Housing of a hand-operated tool changer's robot half. It joins the wrist to the tool. Datum: flange axis, tool face z = 0.
- Wrist: ISO 9409-1-50-4-M6, 63 mm spigot, face at z = 13.6; M6 heads on the tool side; dowel at x = 25.
- Hinge rod, 4 × 36 mm, along y at x = -26.8, z = 5. The tool's 24 mm hook pulls it down with 1,100 N, up to 670 N at one end, and tilts 15°.
- The tool's latch slides toward +x and hangs 2.5 mm above the tool face, from radius 30 out to between 30.6 and 31.8, 10 to 17 mm either side of x: up to 670 N on one side. Its button, 14 × 7 mm, passes the wall between.
- M8 socket from +y at z = 7.3: head 10 × 8 mm, 14.5 long.
- Contact block in a window at y = -17.5, pads at z = 6.
- Leaf catch, 14 wide, x = -14 to 16, its root at z = 11; its end rises 1.2. A bar across its root, 4.8 × 35.8 mm and 1.5 thick, is held by two M1.6 × 4 screws at x = -7.9, y = ±15.5.
- Eight 0.6 mm leads run from the socket over the catch to the contact block; a 0.25 mm film covers them on the wrist side, below the face.
- Within 42 mm radius, 55 g; splash; 10 million cycles at up to 430 N on one rod end or lip; 4,000 a year.

The load path is thin-walled and the mass is capped, so I use 7075-T6, turned from bar and milled. Recess, rod bores and latch faces need machining in any case.

A 63 H8 recess with a 4 mm wall gives 71 mm diameter. The floor is 2.6 mm thick under the screw heads, with a boss below the 4.1 mm dowel hole.

Two cheeks hold the rod. The bore passes through one and ends blind in the other, on a step that stops the rod. The rim behind it slopes at 15° for the tilt.

The latch hangs on two lips with 7° ramps, which take up play. The groove leaves a 2.8 mm wall behind them: up to 670 × 3.8 / 17 + 670 / 36 = 168 MPa, so the root gets a 0.8 mm radius.

Socket and contacts sit in two blocks whose 45° flanks guide the tool in. The catch slides under a roof, which also stops its end.

The model, in FreeCAD:

```python
"""Body."""

import math
import FreeCAD as App
import Part
from FreeCAD import Vector

BODY_D, BODY_H = 71, 16.1
TOP_CHAMFER, RIM_BREAK = 2, 0.2
CUP_R, FLOOR_Z = 33.5, 11
CORNER_R = 3  # the upright corners in the cup
SEAT_Z = 13.6
RECESS_D, RECESS_LEAD = 63, 0.5  # H8, centres on the wrist
BOLT_CIRCLE_R, BOLT_HOLE_D, BOLT_COUNT, BOLT_START = 25, 6.3, 4, 45
DOWEL_D, DOWEL_DEPTH, DOWEL_LEAD = 6, 4.1, 0.3  # H7
PAD_R, LOBE_R, LOBE_ROUND = 6.1, 31.3, 4.5  # the seat pads, and the cover's bed between them
COVER_Z = 13.15
ROD_X = -26.8
ROD_Z = 5
ROD_L = 36
ROD_BORE_D = 4.02  # H7: 0.02 to 0.04 of play on the h6 rod, for retaining compound, so that the fit puts no stress into the cheeks
ROD_DRILL_D, ROD_DRILL_PAST, DRILL_ANGLE = 3.7, 0.5, 118  # the bore is blind, and the rod stops on the step that the reamer leaves
ROD_MOUTH_D, ROD_MOUTH_DEPTH = 4.4, 0.7  # the mouth ends so far before the rod, in a cone that leads drill and pin in
CHEEK_X, CHEEK_Y, CHEEK_Z, CHEEK_ROUND = -23.6, 12.6, 1.8, 3.5
HOOK_POCKET_X, HOOK_POCKET_Z = -20.4, 12.3
RIB_X, RIB_Y, RIB_T, RIB_Z, RIB_BLEND = -28.5, 5.5, 1, 9.2, 2.5
TILT_X, TILT_ANGLE, TILT_BLEND = -27.1, 15, 18  # the rim falls away so that the tool can tilt
BLOCK_HALF, BLOCK_Y, BLOCK_BLEND = 9.8, 11.8, 2
SOCKET_BLOCK = (1, 1.5, 5, 1.5)
CONTACT_BLOCK = (-1, 5.5, 2.5, 0.6)
LIP_R, LIP_X, LIP_ROUND, LIP_BLEND = 30, 25.6, 6, 6.5
LIP_T, LIP_LEAD, LIP_LEAD_BLEND = 2.5, 1.5, 1.5
GROOVE_R, GROOVE_END_Z, GROOVE_BLEND = 32.7, 8.5, 0.8
LIP_ROOT_R = 0.8  # where the ramp meets the wall
LIP_SPAN = 45  # degrees to each side, within which both lips end
LIP_RAMP = 7  # degrees
BAY_HALF, BAY_R, BAY_CORNER = 10, 33.1, 3.3
NOTCH_HALF, NOTCH_Z, NOTCH_ROUND, NOTCH_BREAK = 7.2, 7.6, 2, 0.6
BOSS_X, BOSS_HALF, BOSS_Z, BOSS_ROUND = 20.9, 4.4, 8.7, 1.5  # carries the dowel hole
BOSS_BLEND, BOSS_BLEND_HALF = 0.8, 6.5
LEDGE_Z, LEDGE_R, LEDGE_TIP = 10.8, 3.2, 1.4
LEDGE_SCALLOPS = [(12.8, 21.2), (20.3, 22.7)]
CATCH_HEEL_X = -14
TAB_END_X = 16.1
CATCH_HALF, CATCH_ROUND, CATCH_SLIT = 7, 2.5, 0.3
LEAF_T = 0.46
ROOF_Z, STOP_X, STOP_Z = 11.8, 4, 12.1  # the body roofs the leaf, and stops its end after 1.2
BAR_X = -7.9
BAR_W = 4.8
BAR_GAP = 0.2
SCREW_Y = 15.5
SCREW_D = 1.6
SCREW_TAP_D = 1.25
SCREW_THREAD_DEPTH = 3.2
SCREW_DRILL_DEPTH = 3.8
CONTACT_Y = -17.5
WINDOW_W, WINDOW_L, WINDOW_ROUND = 8.6, 6.6, 1.5
STEP_Z = 7.3
WELL_HALF, WELL_ROUND, WELL_WING = 4.5, 2.5, 2.7  # the contacts' well is wider by the wing, toward the opening
CONTACT_WELL_Y, CONTACT_WELL_END = -12.9, -28.9
SOCKET_WELL_Y, SOCKET_WELL_Z = 13.3, 3
TROUGH_HALF, TROUGH_Z = 3.1, 12.4
SOCKET_Z = 7.3
SOCKET_HEAD_L = 8
SOCKET_L = 14.5
SOCKET_LAND = 0.5
SOCKET_NECK_L = 1.4
SOCKET_D = 8
SOCKET_OVERRUN = 1.5
SOCKET_SEAT_D, SOCKET_LEAD = 10.2, 0.4  # the head is tightened on this seat's floor
SEAL_BORE_D, SEAL_LEAD, SEAL_LEAD_ANGLE = 8.2, 0.25, 60  # squeezes the ring by 20%
BODY_R = BODY_D / 2
DRILL_POINT = 1 / (2 * math.tan(math.radians(DRILL_ANGLE / 2)))  # its length, in diameters
ROD_END_Y = ROD_L / 2
SOCKET_WELL_END = BODY_R - SOCKET_L
SEAL_BORE_DEPTH = SOCKET_HEAD_L + SOCKET_LAND + SOCKET_NECK_L
BAR_Z = FLOOR_Z + LEAF_T
BAR_BED_X = BAR_X + BAR_W / 2 + BAR_GAP
FLANK_FOOT_X = BLOCK_HALF + BLOCK_BLEND  # centre of the blend between a block and the wall
FLANK_FOOT_Y = math.sqrt((CUP_R - BLOCK_BLEND) ** 2 - FLANK_FOOT_X ** 2)
BAY_CORNER_Y = BAY_HALF - BAY_CORNER
BAY_CORNER_X = math.sqrt((BAY_R - BAY_CORNER) ** 2 - BAY_CORNER_Y ** 2)
GROOVE_RAMP_Z = LIP_T + (GROOVE_R - LIP_R) * math.tan(math.radians(LIP_RAMP))
SCREW_SPOTS = [(BAR_X, SCREW_Y), (BAR_X, -SCREW_Y)]
ORIGIN = Vector(0, 0, 0)
X_DIR, Y_DIR, Z_DIR = Vector(1, 0, 0), Vector(0, 1, 0), Vector(0, 0, 1)


def corners(solid, x=None, y=None, r=None):
    """The upright edges of a solid that lie at this x, this distance from the x axis, or this radius."""
    def fits(e):
        v = e.CenterOfMass
        return abs(e.tangentAt(e.FirstParameter).z) > 0.99 and all(
            want is None or abs(have - want) < 1e-4 for have, want in ((v.x, x), (abs(v.y), y), (math.hypot(v.x, v.y), r)))
    return [e for e in solid.Edges if fits(e)]


def outline(points, rounds={}):
    """A face with these corners; rounds gives the radius of the rounded ones by their index."""
    bends = []
    for i, p in enumerate(points):
        r = rounds.get(i, 0)
        if not r:
            bends.append((p, None, p))
            continue
        back = (points[i - 1] - p).normalize()
        ahead = (points[(i + 1) % len(points)] - p).normalize()
        half = back.getAngle(ahead) / 2
        middle = (back + ahead).normalize()
        trim = r / math.tan(half)
        bends.append((p + back * trim, p + middle * (r / math.sin(half) - r), p + ahead * trim))
    edges = []
    last = bends[-1][2]
    for start, middle, end in bends:
        if (start - last).Length > 1e-6:
            edges.append(Part.LineSegment(last, start).toShape())
        if middle is not None:
            edges.append(Part.Arc(start, middle, end).toShape())
        last = end
    return Part.Face(Part.Wire(edges))


def rounded_box(x1, y1, x2, y2, r, low, high):
    """A box with rounded upright edges."""
    points = [Vector(x1, y1, low), Vector(x2, y1, low), Vector(x2, y2, low), Vector(x1, y2, low)]
    return outline(points, {i: r for i in range(4)}).extrude(Vector(0, 0, high - low))


def lip_sweep(points, rounds):
    """A section, given by radius and height, turned over the span of the lips."""
    section = outline([Vector(x, 0, z) for x, z in points], rounds)
    return section.revolve(ORIGIN, Z_DIR, 2 * LIP_SPAN).rotated(ORIGIN, Z_DIR, -LIP_SPAN)


def lead_hole(r, lead, depth, angle, mouth, down):
    """A hole with a conical lead; it starts 1 before its mouth."""
    slope = math.tan(math.radians(angle / 2))
    wide = r + lead + slope
    hole = Part.makeCylinder(r, depth + 1, mouth - down, down)
    return hole.fuse(Part.makeCone(wide, 0, wide / slope, mouth - down, down))


def rim_plan(low, high):
    """The mouth of the cup: round, less the two lips, with the bay between them."""
    height, base = high - low, Vector(0, 0, low)
    bay = Part.makeBox(BODY_R, 2 * BAY_HALF, height, Vector(0, -BAY_HALF, low))
    bay = bay.common(Part.makeCylinder(BAY_R, height, base)).removeSplitter()
    bay = bay.makeFillet(BAY_CORNER, corners(bay, r=BAY_R, y=BAY_HALF))
    plan = Part.makeCylinder(CUP_R, height, base)
    plan = plan.cut(Part.makeBox(BODY_R, BODY_D, height, Vector(LIP_X, -BODY_R, low)))
    plan = plan.makeFillet(LIP_BLEND, corners(plan, x=LIP_X, r=CUP_R))
    plan = plan.fuse(Part.makeCylinder(LIP_R, height, base)).removeSplitter()
    plan = plan.makeFillet(LIP_ROUND, corners(plan, x=LIP_X, r=LIP_R))
    return plan.fuse(bay).removeSplitter()


def bay_corners(low, high):
    """The round corners of the bay, as full cylinders."""
    return [Part.makeCylinder(BAY_CORNER, high - low, Vector(BAY_CORNER_X, y, low)) for y in (BAY_CORNER_Y, -BAY_CORNER_Y)]


def boss_plan(low, high):
    """The boss under the dowel hole, before the bay's corners give it its waist."""
    head = BAY_HALF + 1
    points = [(BOSS_X, -BOSS_HALF), (BAY_CORNER_X, -BOSS_HALF), (BAY_CORNER_X, -head), (BODY_R, -head),
              (BODY_R, head), (BAY_CORNER_X, head), (BAY_CORNER_X, BOSS_HALF), (BOSS_X, BOSS_HALF)]
    return outline([Vector(x, y, low) for x, y in points], {0: CORNER_R, 7: CORNER_R}).extrude(Vector(0, 0, high - low))


def room_plan(low, high):
    """The free room in the cup between two heights, with the outline that it has just above the lower one."""
    plan = rim_plan(low, high)
    for side, face_z, _, _ in (SOCKET_BLOCK, CONTACT_BLOCK):
        if low >= face_z:
            plan = plan.cut(rounded_box(-BLOCK_HALF, side * BLOCK_Y, BLOCK_HALF, side * (BLOCK_Y + BODY_R), CORNER_R, low, high))
            plan = plan.makeFillet(BLOCK_BLEND, [e for x in (BLOCK_HALF, -BLOCK_HALF) for e in corners(plan, x=x, r=CUP_R)])
    if low >= CHEEK_Z:
        for side in (1, -1):
            plan = plan.cut(rounded_box(CHEEK_X - BODY_R, side * CHEEK_Y, CHEEK_X, side * (CHEEK_Y + BODY_R), CHEEK_ROUND, low, high))
        plan = plan.makeFillet(CORNER_R, corners(plan, x=CHEEK_X, r=CUP_R) + corners(plan, y=CHEEK_Y, r=CUP_R))
    if low >= BOSS_Z:
        plan = plan.cut(boss_plan(low, high)).multiFuse(bay_corners(low, high)).removeSplitter()
        waist_x = BAY_CORNER_X - math.sqrt(BAY_CORNER ** 2 - (BAY_CORNER_Y - BOSS_HALF) ** 2)
        plan = plan.makeFillet(BOSS_ROUND, corners(plan, x=waist_x, y=BOSS_HALF))
    if low >= RIB_Z:
        for y in (RIB_Y, -RIB_Y):
            plan = plan.cut(Part.makeBox(BODY_R, RIB_T, high - low, Vector(RIB_X - BODY_R, y - RIB_T / 2, low)))
        plan = plan.makeFillet(RIB_BLEND, [e for y in (RIB_Y - RIB_T / 2, RIB_Y + RIB_T / 2) for e in corners(plan, y=y, r=CUP_R)])
    return plan


def floor_plan(low, high):
    """The floor proper, inside the four ledges."""
    inner, outer = (Vector(x, y, 0) for x, y in LEDGE_SCALLOPS)
    half = (outer - inner) * 0.5
    tip = inner + half + Vector(-half.y, half.x, 0).normalize() * math.sqrt((LEDGE_R + LEDGE_TIP) ** 2 - half.Length ** 2)
    start = inner - Vector(LEDGE_R, 0, 0)
    tip_start = inner + (tip - inner).normalize() * LEDGE_R
    tip_middle = tip + (inner + half - tip).normalize() * LEDGE_TIP
    tip_end = outer + (tip - outer).normalize() * LEDGE_R
    end = outer + Vector(outer).normalize() * LEDGE_R
    top = Vector(0, LEDGE_R, 0)
    edges = [Part.Arc(start, inner + top, tip_start).toShape(),
             Part.Arc(tip_start, tip_middle, tip_end).toShape(),
             Part.Arc(tip_end, outer + top, end).toShape()]
    edges += Part.makePolygon([end, outer * 2, Vector(0, BODY_D, 0), Vector(0, inner.y, 0), start]).Edges
    ledge = Part.Face(Part.Wire(edges)).extrude(Vector(0, 0, high - low))
    ledges = [ledge, ledge.mirror(ORIGIN, X_DIR)]
    ledges += [one.mirror(ORIGIN, Y_DIR) for one in ledges]
    plan = room_plan(low, high)
    for one in ledges:
        plan = plan.cut(one.translated(Vector(0, 0, low)))
    return plan


def hook_pocket_plan(low, high):
    """The pocket over the rod, in which the tool's hook turns."""
    pocket = rounded_box(HOOK_POCKET_X - BODY_R, -CHEEK_Y, HOOK_POCKET_X, CHEEK_Y, CORNER_R, low, high)
    return pocket.common(room_plan(low, high))


def lobed_plan(low, high):
    """The cover's bed: four lobes between the seat pads."""
    reach, apart = LOBE_R - LOBE_ROUND, PAD_R + LOBE_ROUND
    spread = math.acos((BOLT_CIRCLE_R ** 2 + reach ** 2 - apart ** 2) / (2 * BOLT_CIRCLE_R * reach))
    pitch = 2 * math.pi / BOLT_COUNT

    def polar(r, turn):
        return Vector(r * math.cos(turn), r * math.sin(turn), 0)

    bolt = Vector(BOLT_CIRCLE_R, 0, 0)
    left, right = polar(reach, spread), polar(reach, -spread)
    to_left, to_right = (left - bolt).normalize(), (right - bolt).normalize()
    pad_start, pad_end = bolt + to_right * PAD_R, bolt + to_left * PAD_R
    right_middle = right + (polar(1, -spread) - to_right).normalize() * LOBE_ROUND
    left_middle = left + (polar(1, spread) - to_left).normalize() * LOBE_ROUND
    stretch = [Part.Arc(polar(LOBE_R, -spread), right_middle, pad_start).toShape(),
               Part.Arc(pad_start, bolt - Vector(PAD_R, 0, 0), pad_end).toShape(),
               Part.Arc(pad_end, left_middle, polar(LOBE_R, spread)).toShape(),
               Part.Arc(polar(LOBE_R, spread), polar(LOBE_R, pitch / 2), polar(LOBE_R, pitch - spread)).toShape()]
    edges = [e.rotated(ORIGIN, Z_DIR, BOLT_START + i * 360 / BOLT_COUNT) for i in range(BOLT_COUNT) for e in stretch]
    return Part.Face(Part.Wire(edges)).extrude(Vector(0, 0, high - low)).translated(Vector(0, 0, low))


def catch_room_plan(low, high, start_x=CATCH_HEEL_X - CATCH_SLIT, end_x=TAB_END_X + CATCH_SLIT):
    """The room for the catch, or a stretch of it."""
    half = CATCH_HALF + CATCH_SLIT
    return rounded_box(start_x, -half, end_x, half, CATCH_ROUND + CATCH_SLIT, low, high)


def bar_plan(low, high):
    half = BAR_W / 2 + BAR_GAP
    a, b = Vector(BAR_X + half, -SCREW_Y, low), Vector(BAR_X + half, SCREW_Y, low)
    c, d = Vector(BAR_X - half, SCREW_Y, low), Vector(BAR_X - half, -SCREW_Y, low)
    edges = [Part.LineSegment(a, b).toShape(),
             Part.Arc(b, Vector(BAR_X, SCREW_Y + half, low), c).toShape(),
             Part.LineSegment(c, d).toShape(),
             Part.Arc(d, Vector(BAR_X, -SCREW_Y - half, low), a).toShape()]
    return Part.Face(Part.Wire(edges)).extrude(Vector(0, 0, high - low))


def trough_plan(low, high):
    """The leads' way over the catch's roof; both ends run out into the wells."""
    start, end = CONTACT_WELL_Y - 2 * WELL_ROUND, SOCKET_WELL_Y + 2 * WELL_ROUND
    return rounded_box(-TROUGH_HALF, start, TROUGH_HALF, end, WELL_ROUND, low, high)


def socket_well_plan(low, high):
    return rounded_box(-WELL_HALF, SOCKET_WELL_Y, WELL_HALF, SOCKET_WELL_END, WELL_ROUND, low, high)


def contact_well_plan(low, high):
    return rounded_box(-WELL_HALF, CONTACT_WELL_END, WELL_HALF + WELL_WING, CONTACT_WELL_Y, WELL_ROUND, low, high)


def contact_window_plan(low, high):
    return rounded_box(-WINDOW_W / 2, CONTACT_Y - WINDOW_L / 2, WINDOW_W / 2, CONTACT_Y + WINDOW_L / 2, WINDOW_ROUND, low, high)


def flank_cut(side, face_z, flank, end):
    """What the 45 degree chamfers take off a locating block; the flanks follow its blends into the wall."""
    points = [(BLOCK_HALF - flank - 1, face_z - 1), (FLANK_FOOT_X, face_z - 1), (FLANK_FOOT_X, face_z + flank + 1), (BLOCK_HALF + 1, face_z + flank + 1)]
    foot = outline([Vector(x, side * FLANK_FOOT_Y, z) for x, z in points])
    cut = foot.extrude(Vector(0, -side * (FLANK_FOOT_Y - BLOCK_Y + 1), 0))
    cut = cut.fuse(foot.revolve(Vector(FLANK_FOOT_X, side * FLANK_FOOT_Y, 0), Vector(0, 0, -side), 150))
    points = [(BLOCK_Y - 1, face_z - 1), (BLOCK_Y + end + 1, face_z - 1), (BLOCK_Y - 1, face_z + end + 1)]
    front = outline([Vector(-BLOCK_HALF, side * y, z) for y, z in points]).extrude(Vector(2 * BLOCK_HALF, 0, 0))
    cut = cut.multiFuse([cut.mirror(ORIGIN, X_DIR), front]).removeSplitter()
    return cut.common(Part.makeCylinder(CUP_R, FLOOR_Z))


def boss_blend():
    """The blend between the dowel boss and the wall over the opening."""
    r, z = BAY_R - BOSS_BLEND, BOSS_Z - BOSS_BLEND
    blend = lip_sweep([(r, BOSS_Z), (BAY_R, BOSS_Z), (BAY_R, z), (r + 2 * BOSS_BLEND, z), (r + 2 * BOSS_BLEND, z + 2 * BOSS_BLEND), (r, z + 2 * BOSS_BLEND)],
                      {1: BOSS_BLEND})
    blend = blend.common(Part.makeBox(BODY_R, 2 * BOSS_BLEND_HALF, FLOOR_Z, Vector(0, -BOSS_BLEND_HALF, 0)))
    for corner in bay_corners(0, FLOOR_Z):
        blend = blend.cut(corner)
    return blend


# Turned blank, with the recess for the wrist
points = [(0, 0), (BODY_R - RIM_BREAK, 0), (BODY_R, RIM_BREAK), (BODY_R, BODY_H - TOP_CHAMFER), (BODY_R - TOP_CHAMFER, BODY_H),
          (RECESS_D / 2 + RECESS_LEAD, BODY_H), (RECESS_D / 2, BODY_H - RECESS_LEAD), (RECESS_D / 2, SEAT_Z), (0, SEAT_Z)]
body = outline([Vector(x, 0, z) for x, z in points]).revolve(ORIGIN, Z_DIR, 360)

# The cup, level by level: blocks, cheeks, dowel boss, ribs and ledges are left standing
levels = [0, SOCKET_BLOCK[1], CHEEK_Z, CONTACT_BLOCK[1], BOSS_Z, RIB_Z, LEDGE_Z]
for low, high in zip(levels, levels[1:]):
    body = body.cut(room_plan(low, high))
body = body.cut(floor_plan(LEDGE_Z, FLOOR_Z))
body = body.cut(hook_pocket_plan(FLOOR_Z, HOOK_POCKET_Z)).removeSplitter()
for block in (SOCKET_BLOCK, CONTACT_BLOCK):
    body = body.cut(flank_cut(*block))
body = body.fuse(boss_blend()).removeSplitter()

# Latch lips: a lead-in below, and the groove that the latch wedges into above
inside = LIP_R - 1
lead = lip_sweep([(inside, -1), (GROOVE_R, -1), (GROOVE_R, 0), (LIP_R + LIP_LEAD, 0), (inside, LIP_LEAD + 1)], {3: LIP_LEAD_BLEND})
body = body.cut(lead)
groove = lip_sweep([(inside, LIP_T), (LIP_R, LIP_T), (GROOVE_R, GROOVE_RAMP_Z), (GROOVE_R, GROOVE_END_Z), (inside, GROOVE_END_Z)],
                   {2: LIP_ROOT_R, 3: GROOVE_BLEND})
body = body.cut(groove)

# Opening for the tool's button: rounded at its mouth, its outer edges chamfered
points = [(-NOTCH_HALF, NOTCH_Z), (-NOTCH_HALF, 0), (-BODY_R / 2, 0), (-BODY_R / 2, -1),
          (BODY_R / 2, -1), (BODY_R / 2, 0), (NOTCH_HALF, 0), (NOTCH_HALF, NOTCH_Z)]
opening = outline([Vector(LIP_R, y, z) for y, z in points], {1: NOTCH_ROUND, 6: NOTCH_ROUND})
body = body.cut(opening.extrude(Vector(BODY_R - LIP_R + 1, 0, 0)))
edge_x = math.sqrt(BODY_R ** 2 - NOTCH_HALF ** 2) - NOTCH_BREAK
points = [(edge_x, -NOTCH_HALF), (edge_x + 2, -NOTCH_HALF - 2), (edge_x + 2, NOTCH_HALF + 2), (edge_x, NOTCH_HALF)]
body = body.cut(outline([Vector(x, y, 0) for x, y in points]).extrude(Vector(0, 0, NOTCH_Z)))

# Relief of the rim behind the hinge
run = BODY_R + TILT_X + 1
points = [(TILT_X - run, -1), (0, -1), (0, 0), (TILT_X, 0), (TILT_X - run, run * math.tan(math.radians(TILT_ANGLE)))]
relief = outline([Vector(x, -BODY_R, z) for x, z in points], {3: TILT_BLEND})
body = body.cut(relief.extrude(Vector(0, BODY_D, 0)))

# Rod bore: from the socket's side through one cheek, and blind in the other
for y, bore_d, pointed in ((ROD_END_Y + ROD_MOUTH_DEPTH, ROD_MOUTH_D, True), (-ROD_END_Y - ROD_DRILL_PAST, ROD_DRILL_D, True), (-ROD_END_Y, ROD_BORE_D, False)):
    spot = Vector(ROD_X, y, ROD_Z)
    body = body.cut(Part.makeCylinder(bore_d / 2, BODY_D, spot, Y_DIR))
    if pointed:
        body = body.cut(Part.makeCone(bore_d / 2, 0, DRILL_POINT * bore_d, spot, Vector(0, -1, 0)))

# Room for the leaf, deeper at its free end, and the contacts' window
body = body.cut(catch_room_plan(FLOOR_Z, ROOF_Z))
body = body.cut(catch_room_plan(ROOF_Z, STOP_Z, start_x=STOP_X))
body = body.cut(contact_window_plan(CONTACT_BLOCK[1], STEP_Z))

# Robot side: the beds of cover and bar, the window over the catch's root, the trough and the wells
for room in (lobed_plan(COVER_Z, SEAT_Z), bar_plan(BAR_Z, SEAT_Z), catch_room_plan(FLOOR_Z, SEAT_Z, end_x=BAR_BED_X), trough_plan(TROUGH_Z, SEAT_Z),
             socket_well_plan(SOCKET_WELL_Z, SEAT_Z), contact_well_plan(STEP_Z, SEAT_Z)):
    body = body.cut(room)

# Flange screws, dowel and the catch's screws
down = Vector(0, 0, -1)
for i in range(BOLT_COUNT):
    turn = math.radians(BOLT_START + i * 360 / BOLT_COUNT)
    spot = Vector(BOLT_CIRCLE_R * math.cos(turn), BOLT_CIRCLE_R * math.sin(turn), 0)
    body = body.cut(Part.makeCylinder(BOLT_HOLE_D / 2, BODY_H, spot))
body = body.cut(lead_hole(DOWEL_D / 2, DOWEL_LEAD, DOWEL_DEPTH - (SEAT_Z - COVER_Z), 90, Vector(BOLT_CIRCLE_R, 0, COVER_Z), down))
for x, y in SCREW_SPOTS:
    body = body.cut(Part.makeCylinder(SCREW_D / 2, SCREW_THREAD_DEPTH, Vector(x, y, BAR_Z), down))
    body = body.cut(Part.makeCylinder(SCREW_TAP_D / 2, SCREW_DRILL_DEPTH, Vector(x, y, BAR_Z), down))

# Port for the M8 socket: the head's seat, the seal's bore and the tapped hole
inward = Vector(0, -1, 0)
mouth = Vector(0, BODY_R, SOCKET_Z)
body = body.cut(lead_hole(SOCKET_SEAT_D / 2, SOCKET_LEAD, SOCKET_HEAD_L, 90, mouth, inward))
body = body.cut(lead_hole(SEAL_BORE_D / 2, SEAL_LEAD, SEAL_BORE_DEPTH - SOCKET_HEAD_L, SEAL_LEAD_ANGLE, mouth + inward * SOCKET_HEAD_L, inward))
body = body.cut(Part.makeCylinder(SOCKET_D / 2, SOCKET_L + SOCKET_OVERRUN, mouth, inward))

result = body.removeSplitter()
Part.show(result)
```
